A take-out robot's column is screwed to the back of an upright plate, 14 mm thick, 92 mm wide and 206 mm tall, which stands on a foot plate; this part braces the upright on each side, and 240 are needed a year. From the upright's rear face, the foot runs 157 mm forward and is 126 mm wide; anchor washers reach 35 mm from its middle line and the column's screw washers 40 mm, the top ones 189 mm above the foot. That rear face is milled after welding. An end-stop blow puts up to 1.2 kN on each brace, forward or back, 467 mm above the foot's top, and twisting of the column adds up to 3.1 kN at mid-height.

The load is bending in one plane, so a flat plate on edge is enough. I laser-cut it from 8 mm S235, which welds readily to the foot and upright, and coat it with the welded pedestal.

It stands against the upright's side edge, 46 mm from the middle, clear of all the washers. Its outer face is then 9 mm inside the foot's edge, which leaves room for a fillet weld.

The profile follows the bending moment: 149 mm long at the foot and 52 mm at the top. At the top screws it is about 60 mm deep, so 1.2 kN × 278 mm gives 70 MPa without counting the upright. At the foot, both loads together give about 30 MPa.

The rear edge stays 1 mm short of the upright's rear face, so the cutter that faces the column's seat does not need to cut the ribs. The toe ends in a short upright edge instead of a point.

The model, in CadQuery:

```python
"""Rib. It stands 1 back from the upright's milled face."""

import cadquery as cq

FOOT_T = 14
PEDESTAL_H = 220
RIB_T, RIB_TOE, RIB_TOP = 8, 150, 53

height = PEDESTAL_H - FOOT_T
result = (
    cq.Workplane("XZ")
    .polyline([(1, 0), (RIB_TOE, 0), (RIB_TOE, 3), (RIB_TOP, height), (1, height)])
    .close()
    .extrude(RIB_T)
    .edges("|Y")
    .edges(">Z")
    .edges(">X")
    .fillet(3)
)
```
